Side member of a roller deck for 50 kg totes. Datum: roller axes' height, mid-length; x outward, y along, z up, in mm.

- Ten rollers at 73 pitch, y = ±73 to ±365, with sprung 11 mm hexagon shafts. Inner face at x = 240.
- Motor roller at y = 0: M12 end with flats 10 apart, 3.5 N m; must drop in from above.
- Two support tubes below, tops at z = -78, M6 at (200, ±255.5).
- Cross members at y = 0 and ±358, undersides at z = -75, M5 at x = 210, 15 either side.
- On the side: tote guide (y ±110, ±340, z 52.5), M8 x 1 light sensors (±255.5, 35), end guard (M4, ±379, z -35 and -49), end bar (M5, ±389, z 37 and 57), 20 mm cable bushes (±185, -52).
- Frame from x = 250; end panels at y = ±413, with folded lips that reach in to ±406.5 across the part's ends.
- Carries 370 N. Same part on both sides; 2,000 a year.

Many holes in one plane and a foot to bolt down make this an angle of 3 mm S235, laser cut and folded once, then powder coated black. The web is 154 mm high, the foot 55 mm wide, the length 810 mm.

Every hole pattern is repeated about mid-length, even where only one end is used. So one part serves left and right, and there is no mirrored version.

The rollers' hexagon holes are 11.3 across flats, which stops the shafts turning. The motor roller gets a 10.3 mm slot, open at the top with a small lead-in; its flanks take the motor's torque.

That slot leaves 72 mm of web at mid-span. Even with all 370 N there, 370 x 511 / 4 = 47 N m; the web alone gives 47,000 / 2,592 = 18 MPa.

Sensor holes are tapped M8 x 1 in the sheet. All others are plain.

The part in CadQuery (millimetres):

```python
"""Rail."""

import math

import cadquery as cq

CLEAR = {3: 3.4, 4: 4.5, 5: 5.5, 6: 6.6, 8: 9, 10: 11}  # ISO 273 clearance holes
ROLLERS = 11
ROLLER_PITCH = 73
ROLLERS_Y = [(k - ROLLERS // 2) * ROLLER_PITCH for k in range(ROLLERS)]
SHAFT_HEX = 11
STUB_FLATS = 10
SHAFT_PLAY = 0.3
RAIL_X, RAIL_T, RAIL_HALF, RAIL_LOW, RAIL_HIGH, RAIL_FLANGE_X = 240, 3, 405, -78, 76, 188
RAIL_OUT = RAIL_X + RAIL_T
DECK_BOLT_X = 200
CROSS_OUTER_Y = 3.5 * ROLLER_PITCH
GROMMET_Y, GROMMET_Z = 185, -52
MEMBERS_Y = (-358, 0, 358)
MEMBER_HOLES = (210, 15)
GUIDE_H = 47
GUIDE_SCREWS_Y = (-340, -110, 110, 340)
GUIDE_Z = RAIL_HIGH - GUIDE_H / 2
BARRIER_Y = 3.5 * ROLLER_PITCH
BARRIER_Z = 35
BAR_SCREW_Y = 389
BAR_SCREWS_Z = (37, 57)
GUARD_SCREW_Y = 379
GUARD_SCREWS_Z = (-35, -49)

FREE_ROLLERS_Y = [y for y in ROLLERS_Y if y]
MEMBER_Z = RAIL_LOW + RAIL_T

slot = (STUB_FLATS + SHAFT_PLAY) / 2

# bent sheet
rail = (
    cq.Workplane("XZ")
    .polyline([
        (RAIL_FLANGE_X, RAIL_LOW),
        (RAIL_OUT, RAIL_LOW),
        (RAIL_OUT, RAIL_HIGH),
        (RAIL_X, RAIL_HIGH),
        (RAIL_X, MEMBER_Z),
        (RAIL_FLANGE_X, MEMBER_Z),
    ])
    .close()
    .extrude(RAIL_HALF, both=True)
)
rail = rail.edges("|Y").edges(cq.selectors.NearestToPointSelector((RAIL_X, 0, MEMBER_Z))).fillet(RAIL_T)
rail = rail.edges("|Y").edges(cq.selectors.NearestToPointSelector((RAIL_OUT, 0, RAIL_LOW))).fillet(2 * RAIL_T)

# web
rail = (
    rail.copyWorkplane(cq.Workplane("YZ", origin=(RAIL_OUT, 0, 0)))
    .pushPoints([(y, 0) for y in FREE_ROLLERS_Y])
    .polygon(6, (SHAFT_HEX + SHAFT_PLAY) / math.cos(math.pi / 6))
    .cutBlind(-RAIL_T)
    .polyline([(-slot, -6), (slot, -6), (slot, RAIL_HIGH - 4), (slot + 2, RAIL_HIGH), (-slot - 2, RAIL_HIGH), (-slot, RAIL_HIGH - 4)])
    .close()
    .cutBlind(-RAIL_T)  # the motor roller drops in, and its flats take the torque
    .pushPoints([(y, GUIDE_Z) for y in GUIDE_SCREWS_Y])
    .hole(4.8, RAIL_T)
    .pushPoints([(s * BARRIER_Y, BARRIER_Z) for s in (1, -1)])
    .hole(8, RAIL_T)  # M8 x 1
    .pushPoints([(s * GUARD_SCREW_Y, z) for s in (1, -1) for z in GUARD_SCREWS_Z])
    .hole(CLEAR[4], RAIL_T)
    .pushPoints([(s * BAR_SCREW_Y, z) for s in (1, -1) for z in BAR_SCREWS_Z])
    .hole(CLEAR[5], RAIL_T)
    .pushPoints([(s * GROMMET_Y, GROMMET_Z) for s in (1, -1)])
    .hole(20, RAIL_T)
)

# flange
rail = (
    rail.copyWorkplane(cq.Workplane("XY", origin=(0, 0, MEMBER_Z)))
    .pushPoints([(MEMBER_HOLES[0], y + s * MEMBER_HOLES[1]) for y in MEMBERS_Y for s in (1, -1)])
    .hole(CLEAR[5], RAIL_T)
    .pushPoints([(DECK_BOLT_X, s * CROSS_OUTER_Y) for s in (1, -1)])
    .hole(7.5, RAIL_T)
)

result = rail
```
